- This part holds a soft hose of 7 to 8 mm bore on a lab adapter and leads gas into a glass neck. A screw cap clamps it, and it must not turn with the cap.
- Datum: the underside of the cap's ledge. Above it is a hole 9.3 mm across and 2 mm deep, which the hose end must pass from below.
- Below the ledge, the cap's socket is 12.3 mm across, widening to 12.4 mm at 4 mm down. Thread crests of 12.5 mm follow. The socket should hold this part's clamped portion and back most of the seal.
- Seal: a rubber washer 11 x 6 x 3 mm, squeezed to 2.25 mm against the glass. This part carries it and keeps it on when lifted off.
- Glass neck: bore 8.5 mm. The washer must be centred on it.
- Clear passage: 3.5 mm or more.
- Hose: on with 50 N at most, holds a 50 N pull, room for a clamp.
- Clamping force: about 125 N, or 250 N from a heavy hand.
- Reach above the datum: 35 mm at most.
- -20 to 200 °C, autoclave, ethanol. 2,000 a year.

PTFE stands the heat and the ethanol, and helps the cap slide as it turns. It cannot be injection moulded, so it is turned from rod.

- **Hose end:** two 9 mm ridges and the shank's end stretch the hose by 13 to 29%. The 6.2 mm tip and 20 degree ramps lead it on, and 46 degree back flanks resist a pull. The shank leaves 8.5 mm above the cap for a clamp.
- **Bore:** 4 mm, a stock drill size. The rounded roots, 6.66 mm across, leave 22.3 mm² of section, so 50 N gives 2.2 MPa.
- **Flange:** 12 x 2 mm. It passes the thread crests and sits in the socket with about 0.15 mm a side, so the cap's wall limits its spread when hot. The ledge presses on it at about 125 / 38.5 = 3.2 MPa.
- **Spigot:** a 6.2 mm groove, 3 mm wide, holds the washer. The 8 mm bead below keeps it on and centres it in the neck with 0.25 mm a side. Its tapered end finds the bore.

The model, in build123d:

```python
"""Hose barb."""

from build123d import *

SEAL_T = 3
BARB_D, BARB_ROOT_D, BARB_TIP_D = 9, 6.5, 6.2
BARB_L, SHANK_L = 24, 10.5  # from the top of its flange
RIDGES, RIDGE_PITCH, RIDGE_BACK, RIDGE_LAND, ROOT_R = 2, 4.8, 1.2, 0.2, 0.5
BARB_BORE, BORE_CHAMFER = 4, 0.3
FOOT_D, FOOT_T, FOOT_CHAMFER, FOOT_R = 12, 2, 0.1, 0.25  # passes the crests of the cap's thread
SPIGOT_D, SPIGOT_L = 6.2, 5  # the washer is stretched on it
BEAD_D, BEAD_LEAD = 8, 1.6  # keeps the washer on, covers its underside and centres it in the neck
BARB_TOP = FOOT_T + BARB_L


def corners(shape, *points):
    """The vertices of a half section nearest to the points (radius, height)."""
    return [shape.vertices().sort_by_distance(point)[0] for point in points]


def barb_section():
    """Half section of the barb; its sealing face lies at height 0."""
    crest_r, root_r, bore_r = BARB_D / 2, BARB_ROOT_D / 2, BARB_BORE / 2
    crests = [FOOT_T + SHANK_L + RIDGE_PITCH * (i + 1) for i in range(RIDGES)]
    roots = [(root_r, z - RIDGE_LAND - RIDGE_BACK) for z in crests]
    ridges = [p for root, z in zip(roots, crests) for p in (root, (crest_r, z - RIDGE_LAND), (crest_r, z))]
    mouth = (bore_r, BARB_TOP)
    foot = [(FOOT_D / 2, 0), (FOOT_D / 2, FOOT_T)]
    with BuildSketch() as section:
        with BuildLine():
            Polyline((SPIGOT_D / 2, -SPIGOT_L), (BEAD_D / 2, BEAD_LEAD - SPIGOT_L), (BEAD_D / 2, -SEAL_T), (SPIGOT_D / 2, -SEAL_T),
                     (SPIGOT_D / 2, 0), *foot, (crest_r, FOOT_T), (crest_r, FOOT_T + SHANK_L), *ridges,
                     (BARB_TIP_D / 2, BARB_TOP), mouth, (bore_r, -SPIGOT_L), close=True)
        make_face()
        fillet(corners(section, *roots), ROOT_R)
        fillet(corners(section, (crest_r, FOOT_T)), FOOT_R)
        chamfer(corners(section, mouth), BORE_CHAMFER)
        chamfer(corners(section, *foot), FOOT_CHAMFER)
    return section.sketch


with BuildPart() as barb:
    with BuildSketch(Plane.XZ):
        add(barb_section())
    revolve()

result = barb.part
```
